- Left side of a tow tractor's chassis, including its front corner. x runs back, y left from the centre line, z up from the floor.
- Cross plates end at y 385, at x 438–450, 792–800 and 1,473–1,488. A beam (y 205–245, z 329–389) ends at x 90.
- On the nose at x 80: bumper screws M10 at y 197, z 102 and 318; guard screws M8 at y 262; hood-catch screw M6 at y 276, z 412.
- On the side at y 395: guard screws M8 at x 261; a 22 mm cable bush at x 160, z 181. All guard screws are at z 165.5 and 196.5.
- The hood's lower edge is at z 438 as far as x 137, then falls in a curve to z 291 at x 409.
- The battery rolls out at x 450–800, z 172. Drivers step in at x 800–1,262 onto a floor at z 151.
- Ground clearance: 45 or more.
- Load: up to 4.8 kN upward at x 1,577.
- 200 a year.

The frame has to be high at the nose and low where the battery and driver pass. One laser-cut S355 plate, 10 mm thick, does both. A single fold of 40 mm inside radius carries it round the corner without a seam.

The nose runs in to y 175, so it backs the beam's end and the bumper screws. M8 and M10 threads are cut straight into the plate. The top edge follows the hood 2 mm below it. It drops to z 168 under the battery, 4 mm clear, and dips to 151 at the step.

That dip sets the strength, and its front end is the worst place. At x 842 the plate is 87 high, and 4.8 kN on a 735 mm lever gives about 280 MPa, with no help from the floor plates. S235 yields at 235 and would be overloaded by about 20%. S355 yields at 355, which leaves a margin of about 1.25, and it takes the 40 mm fold too. The right side mirrors this one, so its designer is asked for S355 as well. The lower edge starts at z 55 and rises to 80 at the rear.

The part in build123d (millimetres):

```python
"""Left frame. In this program y is negative on the left."""

import math
from build123d import *

ADD, CUT, COMMON = Mode.ADD, Mode.SUBTRACT, Mode.INTERSECT
CLEAR = {3: 3.4, 4: 4.5, 5: 5.5, 6: 6.6, 8: 9, 10: 11, 12: 13.5, 16: 17.5}


def sin(degrees):
    return math.sin(math.radians(degrees))


def tan(degrees):
    return math.tan(math.radians(degrees))


def grid(us, vs):
    return [(u, v) for u in us for v in vs]


def pair(size, middle=0):
    return (middle - size, middle + size)


HALF, FRAME_T = 395, 10  # steel S355: the dip sees about 280 MPa
INNER = HALF - FRAME_T
SKIRT_X, SKIRT_R, SKIRT_TOP, SKIRT_GAP = 80, 40, 436, 175
SKIRT_FALL, SKIRT_KNEE, SKIRT_LOW, SKIRT_SWEEP = 137, 327, 289, 240
KEEL, KEEL_REAR, SILL, SILL_DIP = 55, 80, 168, 151
BAY_FRONT = 450
BAY_REAR = 800
PLATFORM_REAR = 1262
TAIL = 1488
LEAD_D = 22
BUMPER_SCREWS = grid(pair(197), (102, 318))
GUARD_Z = 181
GUARD_SCREW_X, GUARD_SCREW_Y, GUARD_SCREW_Z = 261, 262, pair(15.5, GUARD_Z)
GUARD_CABLE_X = 160
HOOD_SCREW_Y, HOOD_SCREW_Z = 276, 412


def plane(axis, where):
    """The sketch plane square to an axis: (y, z) on x, (x, z) on y, (x, y) on z."""
    return {"x": Plane.YZ.offset(where), "y": Plane.XZ.offset(-where), "z": Plane.XY.offset(where)}[axis]


def path(points, closed=False):
    """Lines through the points; a third number rounds that corner."""
    spots, edges, corners = [Vector(p[0], p[1]) for p in points], [], []
    for k, p in enumerate(points):
        here = spots[k]
        if len(p) < 3 or not p[2]:
            corners.append((here, None, here))
            continue
        a, b = (spots[k - 1] - here).normalized(), (spots[(k + 1) % len(spots)] - here).normalized()
        half = a.get_angle(b) / 2
        corners.append((here + a * (p[2] / tan(half)), here + (a + b).normalized() * (p[2] / sin(half) - p[2]), here + b * (p[2] / tan(half))))
    for k, (start, middle, end) in enumerate(corners):
        if middle is not None:
            edges.append(Edge.make_three_point_arc(start, middle, end))
        if (closed or k + 1 < len(corners)) and (corners[(k + 1) % len(corners)][0] - end).length > 1e-6:
            edges.append(Edge.make_line(end, corners[(k + 1) % len(corners)][0]))
    return Wire(edges)


def outline(points):
    return Face(path(points, closed=True))


def folded(points, t, r=None):
    """The section of a folded strip that lies to the left of the points; r, or a corner's third number, is the inside radius."""
    spots = [Vector(p[0], p[1]) for p in points]
    ways = [(b - a).normalized() for a, b in zip(spots, spots[1:])]
    near, far = [], []
    for k, here in enumerate(spots):
        a, b = ways[max(k - 1, 0)], ways[min(k, len(ways) - 1)]
        other, turn = here + Vector(0, 0, 1).cross(a + b) * (t / (1 + a.dot(b))), a.cross(b).Z
        inside = points[k][2] if len(points[k]) > 2 else r or (t if t < 8 else 1.5 * t)
        radii = (0, 0) if abs(turn) < 1e-9 else (inside + t, inside) if turn > 0 else (inside, inside + t)
        near.append((here.X, here.Y, radii[0]))
        far.append((other.X, other.Y, radii[1]))
    return near + far[::-1]


def pad(axis, span, shape, mode=ADD):
    """Extrudes an outline between two places on an axis, or along a plane's normal."""
    base = axis.offset(span[0]) if isinstance(axis, Plane) else plane(axis, span[0])
    way = base.z_dir * (-1 if axis == "y" else 1) * math.copysign(1, span[1] - span[0])
    extrude(base * (shape if isinstance(shape, Face) else outline(shape)), abs(span[1] - span[0]), dir=way, mode=mode)


def rounds(axis, span, d, spots=((0, 0),), mode=ADD):
    """Round bosses on the spots, between two places on an axis."""
    base = axis.offset(sum(span) / 2) if isinstance(axis, Plane) else plane(axis, sum(span) / 2)
    with Locations(*[base.location * Pos(u, v) for u, v in spots]):
        Cylinder(d / 2, abs(span[1] - span[0]), mode=mode)


def holes(axis, span, d, spots=((0, 0),)):
    rounds(axis, span, d, spots, CUT)


with BuildPart() as part:
    pad("z", (KEEL, SKIRT_TOP), folded([(SKIRT_X, -SKIRT_GAP), (SKIRT_X, -HALF), (TAIL, -HALF)], FRAME_T, SKIRT_R))
    pad("y", (-HALF, 0), [(0, KEEL), (BAY_FRONT, KEEL), (TAIL, KEEL_REAR), (TAIL, SILL), (PLATFORM_REAR, SILL), (PLATFORM_REAR - 82, SILL_DIP, 200), (BAY_REAR + 34, SILL_DIP, 30),
                          (BAY_REAR + 2, SILL), (BAY_FRONT, SILL, 5), (BAY_FRONT, SKIRT_LOW), (SKIRT_KNEE, SKIRT_LOW, SKIRT_SWEEP), (SKIRT_FALL, SKIRT_TOP), (0, SKIRT_TOP)], COMMON)
    nose, side = (SKIRT_X, SKIRT_X + FRAME_T), (-HALF, -INNER)
    holes("x", nose, 10, [p for p in BUMPER_SCREWS if p[0] < 0])
    holes("x", nose, 8, grid((-GUARD_SCREW_Y,), GUARD_SCREW_Z))
    holes("x", nose, CLEAR[6], [(-HOOD_SCREW_Y, HOOD_SCREW_Z)])
    holes("y", side, 8, grid((GUARD_SCREW_X,), GUARD_SCREW_Z))
    holes("y", side, LEAD_D, [(GUARD_CABLE_X, GUARD_Z)])  # scanner cable

result = part.part
```
